A hydraulic swivel stands off the gear case of a robot joint on two posts, with an encoder ring in the gap. From the case's flat face, the datum, the underside of the swivel's ears must lie 35 mm up. Each ear is 8 mm thick and 18 mm wide, with a hole for M6. An M6 screw, 55 mm long, passes through ear and post into the case and clamps them with about 10 kN. Oil mist is possible. Seven joints use two posts each, so the shop needs 14 a year.

The post is a spacer in pure compression, so a plain round one does the job. I saw it a little too long from 14 mm 6061-T6 bar, drill it through at 6.6 mm for the M6 screw and face both ends in the lathe.

The 14 mm diameter stays within the 18 mm ear. It leaves a ring of 120 mm², and the screw's 10 kN puts 84 MPa on it, about a third of what the alloy bears.

The 35 mm length sets the swivel's height, and both posts of a pair must match or the swivel will tilt. A saw cut is too rough for that, so I face all the posts against the same stop, to within 0.05 mm of each other. The screw then has 55 - 8 - 35 = 12 mm left for the thread in the case, twice its diameter. There is no thread in the post itself, so it can't work loose separately.

The model, in OpenSCAD:

```openscad
// Swivel post.

$fn = 96;

eps = 0.01;

d = 14;
high = 35;
hole = 6.6;  // ISO 273, M6

difference() {
    cylinder(d = d, h = high);
    translate([0, 0, -eps])
        cylinder(d = hole, h = high + 2 * eps);
}
```
